Loose key for a pair of ankle cuffs. One end opens the lock, the other sets a slide that stops the cuff from tightening. It must match the common handcuff key: barrel 3.5 mm, bore 2 mm, bit standing out about 2 mm.

Depths are from the cuff's outer face.

- Keyhole: 3.8 mm, with a slot 2 mm wide reaching 4.4 mm from the centre, through a 2 mm plate.
- Post: 1.8 mm, top at 1.4 mm, standing on a collar at 6.65 mm where the key stops.
- Two pawls, at 2.1 to 4.4 and 5.6 to 7.9 mm. The bit must lift both. Their noses come within 2.4 mm of the post's axis; the bit has room to 4.3 mm.
- Setting slot: 5.5 × 3 mm. The slide begins at 2.25 mm depth, leaving 2.25 mm of the slot's length free; a solid floor lies at 4.5 mm.
- Slide's finger: at 2.25 to 7.75 mm, ending 2.6 mm from the post's axis. Turned the other way, the bit must push it back 3.2 mm to free a set slide before the lock opens.

Turned by cold or gloved fingers and carried on a ring. 40,000 a year.

Bore, bit, grip and peg lie along one axis in a single small part. Metal injection moulding makes it in one shot, parted on the middle plane, with a side pin for the bore. The steel is 42CrMo4, hardened because the barrel's wall is only 0.75 mm, and nickel plated.

The bore is 5.5 mm deep. The post stands 5.25 mm above its collar, so the barrel's end reaches the collar first. The bit runs from 0.1 to 3.2 mm behind the tip, which places it at 3.45 to 6.55 mm depth, 0.95 mm across each pawl. It reaches 3.9 mm from the axis and is 1.5 mm thick, to pass the keyhole's slot. That reach overlaps the slide's finger by 1.3 mm.

The peg is 1.8 mm thick, to drop into the 2.25 mm free behind the slide. It is 4.8 mm long, so it reaches the floor and bears on 2.25 mm of the slide's depth.

The grip is a flat ring, 15 mm across and 2 mm thick, with an 8.5 mm hole for a key ring.

CAD program (FreeCAD, mm):

```python
"""Key, along +X from the barrel's tip, which stands at 6.65 mm depth in the lock."""

import FreeCAD as App
import Part
from FreeCAD import Vector

EDGE_R = 0.3
BARREL_D, BARREL_L = 3.5, 26.5
BORE_D, BORE_L = 2, 5.5
BIT_R, BIT_T, BIT_FROM, BIT_TO = 3.9, 1.5, 0.1, 3.2
GRIP_X, GRIP_D, GRIP_HOLE, GRIP_T = 31.5, 15, 8.5, 2
BOSS_D, BOSS_L, PEG_D, KEY_L = 3.2, 3.4, 1.8, 45.5

boss = GRIP_X + GRIP_D / 2
X = Vector(1, 0, 0)


def circles(shape):
    return [e for e in shape.Edges if isinstance(e.Curve, Part.Circle)]


grip_base = Vector(GRIP_X, 0, -GRIP_T / 2)
grip = Part.makeCylinder(GRIP_D / 2, GRIP_T, grip_base).cut(
    Part.makeCylinder(GRIP_HOLE / 2, GRIP_T, grip_base)
)
grip = grip.makeFillet(EDGE_R, circles(grip))

barrel = Part.makeCylinder(BARREL_D / 2, BARREL_L, Vector(0, 0, 0), X)
barrel = barrel.makeFillet(
    BARREL_D / 2 - EDGE_R,
    [e for e in circles(barrel) if e.Curve.Center.x > BARREL_L / 2],
)

peg = Part.makeCylinder(PEG_D / 2, KEY_L - boss, Vector(boss, 0, 0), X)
peg = peg.makeFillet(
    EDGE_R, [e for e in circles(peg) if e.Curve.Center.x > (boss + KEY_L) / 2]
)

collar = Part.makeCylinder(BOSS_D / 2, BOSS_L, Vector(boss - BOSS_L / 2, 0, 0), X)
collar = collar.makeFillet(BOSS_D / 2 - EDGE_R, circles(collar))

bit = Part.makeBox(
    BIT_TO - BIT_FROM, BIT_R, BIT_T, Vector(BIT_FROM, -BIT_R, -BIT_T / 2)
)
bore = Part.makeCylinder(BORE_D / 2, BORE_L, Vector(0, 0, 0), X)

result = grip.fuse(barrel).fuse(collar).fuse(peg).fuse(bit).cut(bore).removeSplitter()
Part.show(result)
```
